- Covers three servo motors at the rear of a robot's forearm against chips, spray and knocks, and softens a bump against people or fixtures.
- Datum: on the forearm's centreline, 55 mm above the elbow axis; x forward, z up.
- Motors: 126 mm square, at z = 0 and ±176, from x = −270 back to −485. Angled sockets stand on their left sides and reach 99 mm from the centreline, on the outer two motors as far out as z = ±216. The plugs go in from the front.
- Fixing: three M8 bosses with faces at z = 296 (x = −225) and z = −296 (x = −245 and −185).
- Left side: a cable harness comes in from the front.
- Right side: the forearm's elbow disc has a radius of 236 mm. A gauge on the next link sweeps radius 267 about the elbow, 128 to 144 mm from the centreline.
- It comes off for service.
- 1,500 a year.

Soft outside, closed and light: integral-skin foam gives all three in one moulding, and it fills a large shell at low pressure. The wall is 10 mm.

The shell is a rounded box open at the front, about 405 mm long on the centreline and a little over 600 high. It leaves 35 mm behind the middle motor. Front and rear lean by 7°. The shell widens toward its open end, so it leaves the mould.

The rear section is fuller than an ellipse: 2.3 in `HOOD_ROWS`, where an ellipse has 2. This leaves about 7 mm between the sockets of the outer two motors and the inside of the shell. At 1.95 they would clear it by only 0.2 mm. Foam isn't moulded that closely, so the shell would press on them and pass knocks on to the plugs.

A notch on the left lets the harness in. On the right the rim is cut round the elbow at radius 242, and at 272 further out, where the gauge passes.

Screws pulled straight onto foam would sink in and work loose. The three holes are 11.5 mm wide, to take steel sleeves 7 mm long: the screws clamp the sleeves, and wide washers squeeze the 10 mm wall by 3 mm.

The part in build123d (millimetres):

```python
"""Hood. The origin is on the elbow axis, 55 mm below the brief's datum."""

import math
from bisect import bisect
from itertools import accumulate
from typing import NamedTuple
from build123d import *

FRONT, BACK, LEFT, RIGHT, UP, DOWN = (1, 0, 0), (-1, 0, 0), (0, 1, 0), (0, -1, 0), (0, 0, 1), (0, 0, -1)


def facing(way, x=0, y=0, z=0, turn=0):
    """The plane through a point that looks the given way, turned about its normal."""
    across = Vector(LEFT if way[0] else FRONT).rotate(Axis((0, 0, 0), way), turn)
    return Plane((x, y, z), across, way)


def polar(radius, angle):
    return radius * math.cos(math.radians(angle)), radius * math.sin(math.radians(angle))


class Holes(NamedTuple):
    """A pattern of equal holes. kind: drill, tap, ream or flat (a spot face); counterbore: diameter, depth; pitch: of a fine thread."""
    face: Plane
    spots: list
    d: float
    depth: float
    kind: str = "drill"
    counterbore: tuple = (0, 0)
    pitch: float = 0


ARM_Z = 55
ARM_DISC_R = 236
A3_AXIS = facing(RIGHT)
HOOD_ROWS = [(-590, 142, -302, 302, 2.3), (-40, 149, -310, 310, 3)]  # so full at the rear that it clears the motors' sockets
HOOD_WALL, HOOD_REAR, HOOD_FRONT, HOOD_TILT = 10, -530, -125, 7
HOOD_HOLE = 11.5
HOOD_NOTCH, HOOD_NOTCH_X, HOOD_ELBOW_R = (215, 178), -150, 272
HOOD_TAPS = [Holes(facing(way, x, 0, ARM_Z + way[2] * 296), [(0, 0)], 8, 18, "tap") for way, x in ((UP, -225), (DOWN, -245), (DOWN, -185))]


def outline(points):
    """A face through corners (u, v) or (u, v, radius)."""
    face = Face(Wire.make_polygon([p[:2] for p in points]))
    for u, v, radius in (p for p in points if len(p) > 2):
        face = face.fillet_2d(radius, [face.vertices().sort_by_distance((u, v, 0))[0]])
    return face if face.normal_at().Z > 0 else -face


def rod(d, start, end, at=Plane.XY):
    return Solid.make_cylinder(d / 2, end - start, at.offset(start))


def section(x, half, below, above, upper_n, lower_n):
    """A superellipse across X. n: 2 an ellipse, 3 full, 6 nearly square."""
    edges = []
    for high, n in ((above, upper_n), (below, lower_n)):
        turns = [k * math.pi / 400 for k in range(401)]
        fine = [Vector(x, half * math.copysign(abs(math.cos(t)) ** (2 / n), math.cos(t)), high * round(math.sin(t), 12) ** (2 / n)) for t in turns]
        run = [0, *accumulate((b - a).length for a, b in zip(fine, fine[1:]))]
        spots = [(bisect(run, s := run[-1] * k / 16) - 1, s) for k in range(1, 16)]
        points = [fine[0], *(fine[i] + (fine[i + 1] - fine[i]) * ((s - run[i]) / (run[i + 1] - run[i])) for i, s in spots), fine[-1]]
        ways = [Vector(0, 0, math.copysign(run[-1] / 16, way * high)) for way in (1, -1)]
        edges.append(Edge.make_spline(points, ways, parameters=list(range(17)), scale=False))
    return Wire(edges)


def even(rows, count):
    """Rows at even steps, on curves that pass through the given ones and never overshoot them."""
    rates = [[(v - u) / (b[0] - a[0]) for u, v in zip(a, b)] for a, b in zip(rows, rows[1:])]
    slopes = [rates[0], *([2 * p * q / (p + q) if p * q > 0 else 0 for p, q in zip(a, b)] for a, b in zip(rates, rates[1:])), rates[-1]]
    for i in range(count):
        x = rows[0][0] + (rows[-1][0] - rows[0][0]) * i / (count - 1)
        k = min(bisect([row[0] for row in rows], x), len(rows) - 1) - 1
        h = rows[k + 1][0] - rows[k][0]
        t = (x - rows[k][0]) / h
        yield [(1 + 2 * t) * (1 - t) ** 2 * a + t * (1 - t) ** 2 * h * p + t * t * (3 - 2 * t) * b + t * t * (t - 1) * h * q
               for a, b, p, q in zip(rows[k], rows[k + 1], slopes[k], slopes[k + 1])]


def body(rows, wall=0, at=Plane.XY, count=14):
    """A smooth solid along X through rows (x, half width, below, above, fullness); with wall, the room inside it."""
    rows = [(x, half - wall, below + wall, above - wall, *(n if isinstance(n, tuple) else (n, n))) for x, half, below, above, n in rows]
    return Solid.make_loft([at * section(*row) for row in even(rows, count)])


def beyond(plane, size=2000):
    """All that lies before a plane."""
    return Solid.make_box(size, size, size, plane.shift_origin(plane.from_local_coords((-size / 2, -size / 2))))


def hood_end(x, way):
    """The slanted plane of the hood's front or rear."""
    return Plane((x, 0, ARM_Z), LEFT, Vector(way).rotate(Axis.Y, HOOD_TILT))


def hood_form(wall=0):
    """The hood's outside, or with wall its inside, running on past the open end."""
    with BuildPart() as form:
        add(body(HOOD_ROWS, wall, Plane.XY.offset(ARM_Z), 2))
        add(beyond(hood_end(HOOD_REAR + wall, BACK)), mode=Mode.SUBTRACT)
        fillet(form.faces().filter_by(GeomType.PLANE).sort_by(Axis.X)[0].edges(), 16 - wall)
    return form.part


def hood_openings():
    """What lies before the rim: the open end, the notch for the harness and those for the elbow's disc and gauge."""
    notch = Solid.extrude(facing(LEFT, HOOD_NOTCH_X, 30, ARM_Z) * Face(Wire([Edge.make_ellipse(*HOOD_NOTCH, start_angle=105, end_angle=255)]).close()), (0, 200, 0))
    x, z = HOOD_NOTCH_X + polar(HOOD_NOTCH[0], 105)[0], polar(HOOD_NOTCH[1], 105)[1]
    mouth = Solid.extrude(facing(LEFT, 0, 30, ARM_Z) * outline([(x, -z), (0, -z - 36), (0, z + 36), (x, z)]), (0, 200, 0))
    return [beyond(hood_end(HOOD_FRONT, FRONT)), notch + mouth, rod(2 * ARM_DISC_R + 12, 30, 230, A3_AXIS), rod(2 * HOOD_ELBOW_R, 110, 230, A3_AXIS)]


holes = True

with BuildPart() as hood:
    add(hood_form())
    add(hood_form(HOOD_WALL), mode=Mode.SUBTRACT)
    for opening in hood_openings():
        add(opening, mode=Mode.SUBTRACT)
    if holes:
        add([rod(HOOD_HOLE, -5, 20, taps.face) for taps in HOOD_TAPS], mode=Mode.SUBTRACT)

result = hood.part
```
